A cart's drive wheel turns on a short axle that is driven by an 06B-1 roller chain (pitch 9.525 mm, roller 6.35, 5.72 between the inner plates) from a 15-tooth sprocket on the motor, and has to run at three quarters of the motor sprocket's speed. Design the sprocket for the axle: the seat is 15 mm in diameter and 20 mm long from the axle's inner end, with a 5 × 5 × 16 mm key standing 2 mm proud, and the nearest bearing lies outboard. The chain's middle runs 17.35 mm from that inner end, a fixed plate begins at 27 mm, and a floor panel lies 37.5 mm below the axle. Peak torque is 20 N m in both directions, in a dusty box; two per unit make 800 a year.

Three quarters of the speed from 15 teeth means 20 teeth, with a pitch radius of 30.4 mm. The chain's plates then reach 34.5 mm from the axle and clear the floor panel by 3 mm. The peak pull is 20 / 0.03044 = 657 N.

The teeth are 5.3 mm wide to run between the 5.72 mm plates, and thin toward their tips so that the chain finds its way on. Their flanks have a radius of 20 mm, where ISO 606 asks for 16.8 to 29.5 mm at 20 teeth, and the tips are 0.7 mm wide. A radius of 13 mm, which suits the motor's 15 teeth, would be too tightly curved here and leave the tips only 0.3 mm. The teeth sit at the outboard end of a 20 mm long hub, close to the bearing, which keeps the axle's overhang short.

The key decides the hub's length. At peak it presses with 20,000 / 7.5 = 2,670 N on 11 × 2 mm, or 121 MPa, which C45 takes. The hub is 34 mm across, leaving 7 mm over the keyway for an M5 set screw; a second one at 90 degrees steadies the hub.

It is turned, its teeth milled and its keyway broached. The teeth are induction-hardened against dust and wear.

CAD program (FreeCAD, mm):

```python
"""Sprocket."""

import FreeCAD as App
import Part
from FreeCAD import Vector
from math import cos, radians, sin

LEAD = 0.5  # lead-in chamfer
CHAIN_P = 9.525
AXLE_TEETH = 20
PITCH_R = CHAIN_P / 2 / sin(radians(180 / AXLE_TEETH))
TIP_D = 64.3
TOOTH_W, ROOT_R, ROOT_ANGLE, FLANK_R = 5.3, 3.25, 125, 20
TAPER_H, TAPER_W = 3.5, 0.9  # the teeth thin toward their tips
SPROCKET_X, SPROCKET_L, SPROCKET_HUB_D, SET_SCREW_AT = 60, 20, 34, 8
SHAFT_D = 15
SPROCKET_KEY = (5, 16, 3, 2.3, SPROCKET_X + SPROCKET_L / 2)
ORIGIN, Z = Vector(0, 0, 0), Vector(0, 0, 1)


def across(x, y, z):
    """A place whose own z points along +x, and its own y up."""
    return App.Placement(Vector(x, y, z), App.Rotation(Vector(1, 1, 1), 120))


def half_section(*points):
    """A round piece's half section in the XZ plane, from (diameter, z) points."""
    corners = [Vector(d / 2, 0, z) for d, z in points]
    return Part.Face(Part.makePolygon(corners + corners[:1]))


def keyway(key, bore, length):
    """A hub's keyway, toward +x."""
    return Part.makeBox(bore / 2 + key[3], key[0], length, Vector(0, -key[0] / 2, 0))


def tooth_gap():
    """A tooth gap on +x: the roller's seat and a flank arc to each side of it."""
    half = radians(ROOT_ANGLE / 2)
    low, root, high = [Vector(PITCH_R - ROOT_R * cos(a), ROOT_R * sin(a), 0) for a in (-half, 0, half)]
    centre = high + Vector(-cos(half), sin(half), 0) * FLANK_R
    middle, end = [centre + Vector(cos(a), sin(a), 0) * FLANK_R
                   for a in (radians(11) - half, radians(22) - half)]
    low_middle, low_end = [Vector(p.x, -p.y, 0) for p in (middle, end)]
    return Part.Face(Part.Wire([
        Part.Arc(low, root, high).toShape(),
        Part.Arc(high, middle, end).toShape(),
        Part.LineSegment(end, low_end).toShape(),
        Part.Arc(low_end, low_middle, low).toShape(),
    ]))


teeth = AXLE_TEETH

back, tip, taper = SPROCKET_L - TOOTH_W, TIP_D, TIP_D - 2 * TAPER_H
sprocket = half_section(
    (SHAFT_D + 2 * LEAD, 0), (SPROCKET_HUB_D - 2 * LEAD, 0), (SPROCKET_HUB_D, LEAD),
    (SPROCKET_HUB_D, back), (taper, back), (tip, back + TAPER_W),
    (tip, SPROCKET_L - TAPER_W), (taper, SPROCKET_L),
    (SHAFT_D + 2 * LEAD, SPROCKET_L), (SHAFT_D, SPROCKET_L - LEAD), (SHAFT_D, LEAD),
).revolve(ORIGIN, Z, 360)
# the seam of the round faces lies in a tooth gap and in the keyway
sprocket = sprocket.rotated(ORIGIN, Z, 180 / teeth)

gap = tooth_gap().extrude(Vector(0, 0, SPROCKET_L))
# a tooth stands over the keyway
sprocket = sprocket.cut([gap.rotated(ORIGIN, Z, (i + 0.5) * 360 / teeth) for i in range(teeth)])
sprocket = sprocket.cut(keyway(SPROCKET_KEY, SHAFT_D, SPROCKET_L))

set_screws = []
for a in (0, 90):
    hole = Part.makeCylinder(5 / 2, SPROCKET_HUB_D)
    hole.Placement = App.Placement(ORIGIN, App.Rotation(Z, a)) * across(0, 0, SET_SCREW_AT)
    set_screws.append(hole)
sprocket = sprocket.cut(set_screws)

result = sprocket
Part.show(result)
```
